The cold lining of a vacuum chamber weighs up to 3 t. It rests on two long steel bearers and is fast at the rear, so it slides on them as it cools. A strip on each bearer must let it slide.

- Bearer: flat, 80 wide, 7730 long.
- The lining's copper floor lies 5 mm above the bearer.
- Five posts of 40 rise through the bearer's middle line. The rearmost stands 275 from the rear end, and the others 1300, 3250, 5200 and 7150 in front of it.
- The strip must stay located at the rearmost post and must never press on the others.
- From -180 to +150 °C, in high vacuum, without grease.
- Two strips a year.

Grease is ruled out, so the strip itself has to be slippery. PTFE is, dry and cold, and it gives off little gas. The load is small: 29 400 N on two strips of 580 000 mm² each is about 0.03 MPa on average, too little to squeeze it out.

PTFE's drawback is that it shrinks by some 2% down to -180 °C, far more than steel. Over the 7150 to the front post that is about 143 mm. A round hole there would tear. So only the rearmost post has a close hole, 42 long. Going forward the slots grow to 100, 186, 272 and 358, and the longest gives 159 either way.

All slots are 42 wide, which leaves 1 on each side of a post and 19 of strip beside it. The strip covers the whole bearer, 80 x 7730, and is 5 thick to fill the gap under the floor.

It is cut from skived strip, and the slots are milled.

The model, in OpenSCAD:

```openscad
// Bearer slip strip. It lies on the bearer at z = 0. y runs to the rear, from 120 in front of the strip's front end, so the last post is the rearmost.

$fn = 96;

TUBE_PITCH = 325;
SHROUD_Y = 100;
PANELS = 4;
PANEL_TUBES = 6;
PANEL_L = PANEL_TUBES * TUBE_PITCH;
PANEL_Y = [for (k = [0 : PANELS - 1]) SHROUD_Y + PANEL_L * k];
PTFE_SHRINK = 0.022;  // the room that slots give either way, as a share of the distance from the fixed point
BEARER_W = 80;
SLIP_T = 5;
POST_D = 40;
POST_AT = [TUBE_PITCH, 5 * TUBE_PITCH];
POST_Y = concat([for (y = PANEL_Y) y + POST_AT[0]], [PANEL_Y[PANELS - 1] + POST_AT[1]]);
TRACK_Y = [120, 7850];
eps = 0.01;

module centred(w, h, r) {
    offset(r = r)
        square([w - 2 * r, h - 2 * r], center = true);
}

// The last post locates a bar; at the others it has room to shrink and grow.
module shrink_slots(posts, w, shrink) {
    for (y = posts)
        translate([0, y])
            centred(w, w + 2 * ceil(shrink * (posts[len(posts) - 1] - y)), w / 2 - 0.5);
}

module long_bar(w, t) {
    translate([-w / 2, TRACK_Y[0], 0])
        cube([w, TRACK_Y[1] - TRACK_Y[0], t]);
}

module bearer_slip_strip() {
    difference() {
        long_bar(BEARER_W, SLIP_T);
        translate([0, 0, -eps])
            linear_extrude(height = SLIP_T + 2 * eps)
                shrink_slots(POST_Y, POST_D + 2, PTFE_SHRINK);
    }
}

bearer_slip_strip();
```
